A hose with air and signal lines ends at a robot's gripper plate. A small bracket must take its pull, so that the lines behind it stay slack.

- Plate: 9 mm thick, with two M4 threads 32 mm apart, on a line 7 mm inside its edge.
- Cable gland: M20 × 1.5, thread 8 mm long, 25 mm across flats, standing out 27 mm, pointing outward over the edge, parallel to the plate.
- A valve block begins 22 mm inboard of the threads.
- Three 4 mm lines leave the gland toward the valves.
- Hose pull up to 50 N in any direction.
- Coolant mist; 300 brackets a year.

A plain block does this without a bend or a weld: 10 × 42 × 33 mm, milled from 6061 flat bar and anodised.

The 10 mm thickness gives the gland's 8 mm thread full hold and keeps the block inside the plate's edge. The gland's axis stands 18 mm above the plate. Its hexagon is 14.4 mm from centre to corner, so 3.6 mm remain to turn it.

Two screws run the full height, one on each side of the gland, into the plate's threads. At 32 mm apart they leave 3.75 mm of metal beside the M20 thread. The worst pull is at the gland's tip, 32 mm outside the screws and 18 mm above the plate, and goes away from the plate, leaning back toward the valves. The block then tips over its inner edge, 5 mm behind the screws. The lever is √(37² + 18²) = 41 mm, and each screw sees 50 × 41/5/2 = 205 N, little for an M4.

The lines pass straight through the threaded hole to the valves.

The part in build123d (millimetres):

```python
"""Gland block."""

import math
from typing import NamedTuple
from build123d import *

WAYS = {"+X": (1, 0, 0), "-X": (-1, 0, 0), "+Y": (0, 1, 0), "-Y": (0, -1, 0), "+Z": (0, 0, 1), "-Z": (0, 0, -1)}
PITCH = {3: 0.5, 4: 0.7, 5: 0.8, 6: 1, 8: 1.25, 10: 1.5, 12: 1.75, 16: 2}  # ISO metric coarse
CLEAR = {3: 3.4, 4: 4.5, 5: 5.5, 6: 6.6, 8: 9, 10: 11, 12: 13.5, 16: 18}  # ISO 273, medium, except M16, which has 17.5 there
DRILL_POINT = 0.3  # length of a 118 degree point, in diameters
LEAD_IN = 0.5  # chamfer of bores, spigots and shaft ends


def seat(way, at, u=0, v=0, turn=0):
    """A place on the face that looks along way; u and v lie on the other two axes, in the order x, y, z."""
    origin = {"X": (at, u, v), "Y": (u, at, v), "Z": (u, v, at)}[way[1]]
    return Plane(origin, WAYS["+Y" if way[1] == "X" else "+X"], WAYS[way]).location * Rot(0, 0, turn)


class Holes(NamedTuple):
    """Like holes in the face that looks along way. kind: drill, sink (countersunk), tap, ream, step (flat floor) or bore (flat floor, with a lead-in)."""

    kind: str
    way: str
    at: float
    points: list
    d: float
    depth: float
    thru: bool = False
    spot: tuple = None  # diameter and height of the spot face or counterbore above the face
    fine: float = None  # pitch of a fine thread

    @property
    def pitch(self):
        return self.fine or PITCH[self.d]

    @property
    def pilot(self):
        """Diameter and full depth of what is drilled."""
        if self.kind == "tap":
            return round(self.d - self.pitch + 0.001, 1), self.depth + math.ceil(5 * self.pitch) / 2
        return (round(self.d - 0.2, 1), self.depth + 1) if self.kind == "ream" else (self.d, self.depth)

    @property
    def sunk(self):
        """Diameter of the countersink for an ISO 10642 head."""
        return 2.24 * next(m for m in CLEAR if CLEAR[m] == self.d) + 0.1

    def places(self):
        return [seat(self.way, self.at, *point) for point in self.points]

    def section(self):
        r, (pilot, deep) = self.d / 2, self.pilot
        mouth = {"bore": LEAD_IN, "sink": self.kind == "sink" and self.sunk / 2 - r}.get(self.kind, 0)
        line = [(r + mouth, 0), (r, -mouth), (r, -self.depth)]
        if self.thru or self.kind in ("bore", "step"):
            line += [(0, -self.depth)]
        else:
            line += [(pilot / 2, -self.depth), (pilot / 2, -deep), (0, -deep - DRILL_POINT * pilot)]
        top = [(0, self.spot[1]), (self.spot[0] / 2, self.spot[1]), (self.spot[0] / 2, 0)] if self.spot else [(0, 0)]
        return list(dict.fromkeys(top + line))

    def threads(self):
        return [{"male": False, "d": self.d, "pitch": self.pitch, "from": list(p.position), "to": list((p * Pos(0, 0, -self.depth)).position)} for p in self.places()]


def spun(points):
    """The solid about z whose half section runs through (r, z), or (r, z, radius) at a rounded corner."""
    with BuildPart() as body:
        with BuildSketch(Plane.XZ) as half:
            Polygon(*[p[:2] for p in points], align=None)
            for r, z, radius in (p for p in points if len(p) > 2):
                fillet(half.vertices().sort_by_distance((r, z, 0))[0], radius)
        revolve(axis=Axis.Z)
    return body.part


def cut_holes(*patterns):
    for pattern in patterns:
        tool = spun(pattern.section())
        with Locations(*pattern.places()):
            add(tool, mode=Mode.SUBTRACT)


TOOL_PLATE_S = 128
GLAND_S = 110
GLAND_SCREWS = [(0, -16), (0, 16)]
GLAND_BLOCK_T, GLAND_BLOCK_W, GLAND_BLOCK_H = 10, 42, 33
GLAND_BLOCK_HOLES = Holes("drill", "+Z", GLAND_BLOCK_H, GLAND_SCREWS, CLEAR[4], GLAND_BLOCK_H, True)
GLAND_BLOCK_TAP = Holes("tap", "-X", -GLAND_BLOCK_T / 2, [(0, TOOL_PLATE_S - GLAND_S)], 20, GLAND_BLOCK_T, True, fine=1.5)

with BuildPart() as block:
    with BuildSketch():
        RectangleRounded(GLAND_BLOCK_T, GLAND_BLOCK_W, 3)
    extrude(amount=GLAND_BLOCK_H)
    cut_holes(GLAND_BLOCK_HOLES, GLAND_BLOCK_TAP)

result = block.part
```
